- Carries the winding of a small pull magnet. A breaker has five, for tripping, closing and locking, with different wire on the same bobbin.
- Datum: the middle of the steel yoke, a rectangular frame open above and below. Inside, its end walls stand 44 mm apart and its side walls 34 mm; it is 32 mm high. The 44 mm varies, as the yoke is sawn from rolled tube.
- A core and a brass guide tube, both 15 mm in diameter, enter along the axis from opposite ends.
- The winding needs about 210 mm² of section on each side of the axis.
- Its two ends go to flat tabs, 4.8 x 0.5 mm and 14 mm apart, which stand up from 19 mm above the axis, 18 mm forward of the middle. Connectors are pushed onto them, or wires soldered.
- The bobbin must not turn in the yoke.
- 220 V; one winding gives off 5 W without end. Wire ends are soldered to the tabs.
- 7,500 a year.

Insulation, wire guide and tab holder can be one moulding, and 7,500 a year pay for the tool. PBT with 30 % glass stands the soldering and the steady 5 W, and the V0 grade does not feed a fire if a coil burns out.

The tube is 18 mm outside, with a wall of 1.2 to 1.4 mm. Between the cheeks lie 33 mm, so a winding 6.5 mm deep has its 210 mm². The cheeks are 32 mm wide in the 34 mm yoke: their corners meet its walls after a turn of about 4°.

Over its ends it measures 42.5 mm, which leaves 1.5 mm for the rolled tube's tolerance. The front cheek rises to 19 mm, 3 mm above the yoke, and is moulded round the dovetailed roots of both tabs.

The cheeks would lock in a mould that opened lengthwise, so the halves part along the axis. A slide from each end forms the bore, drafted 0.6° and 15.12 mm at its narrowest, in the middle.

The model, in CadQuery:

```python
"""Bobbin. Its square cheeks keep it from turning in the yoke; it is glued against the wall that holds the core."""

from math import radians, tan
import cadquery as cq

SIDES = (1, -1)
RUN = 0.06
END_PLAY = 0.1
LEAD_IN = 0.5
ROOT_R = 1
DRAFT = 0.6
MICRO_TAB = 4.8
MICRO_TAB_T = 0.5
MICRO_TAB_L = 8
MAGNET_L = 50
MAGNET_H = 32
YOKE_T = 3
TUBE_D = 15
BOBBIN_D, BOBBIN_CHEEK, BOBBIN_CHEEK_Y, BOBBIN_RIM_Z, BOBBIN_ROOT_R = 18, (32, 3), 18, 19, 0.8  # cheek: wide, thick
BOBBIN_PLAY = 1.5  # for the tube's tolerance
COIL_TAB_PITCH = 14
COIL_TAB_ROOT = (7, 4)


def about(middle, width):
    return middle - width / 2, middle + width / 2


def coil_tab_corners():
    """Tab 4.8 x 0.5 to IEC 61210, with a dovetail that is moulded into the bobbin."""
    (wide, deep), half = COIL_TAB_ROOT, MICRO_TAB / 2
    right = [(wide / 2, -deep), (half, -1), (half, MICRO_TAB_L)]
    return right + [(-u, v) for u, v in right[::-1]]


def make_coil_tab(x):
    return (
        cq.Workplane("XZ", origin=(x, BOBBIN_CHEEK_Y, BOBBIN_RIM_Z))
        .polyline(coil_tab_corners())
        .close()
        .extrude(MICRO_TAB_T / 2, both=True)
        .edges("|Y and (not >Z)")
        .fillet(LEAD_IN)
    )


half, r = MAGNET_L / 2 - YOKE_T, TUBE_D / 2 + RUN
mouth, tube, (inner, outer) = r + half * tan(radians(DRAFT)), BOBBIN_D / 2, about(BOBBIN_CHEEK_Y, BOBBIN_CHEEK[1] - 3 * END_PLAY)
end = [(tube, inner), (tube + ROOT_R, inner), (tube + ROOT_R, outer), (tube, outer)]
spigots = [(tube, half - BOBBIN_PLAY), (0, half - BOBBIN_PLAY), (0, -half), (tube, -half)]

# tube, with rounded roots at the cheeks
part = (
    cq.Workplane("XY")
    .polyline(end + spigots + [(u, -v) for u, v in end[::-1]])
    .close()
    .revolve(360, (0, 0, 0), (0, 1, 0))
    .edges("%CIRCLE")
    .filter(lambda e: e.radius() < tube + ROOT_R / 2 and abs(e.Center().y) < outer + 0.1)
    .fillet(BOBBIN_ROOT_R)
)

# cheeks, drafted both ways from the middle
for s, top in zip(SIDES, (BOBBIN_RIM_Z, MAGNET_H / 2)):
    for reach in (top, -MAGNET_H / 2):
        cheek = (
            cq.Workplane("XY", origin=(0, s * BOBBIN_CHEEK_Y, 0))
            .rect(*BOBBIN_CHEEK)
            .extrude(reach, taper=DRAFT)
        )
        part = part.union(cheek)

# bore, drafted from the middle to both mouths
bore = (
    cq.Workplane("XY")
    .polyline([(0, -half), (mouth, -half), (r, 0), (mouth, half), (0, half)])
    .close()
    .revolve(360, (0, 0, 0), (0, 1, 0))
)
part = part.cut(bore)

# seats of the coil tabs
for x in about(0, COIL_TAB_PITCH):
    part = part.cut(make_coil_tab(x))

result = part
```
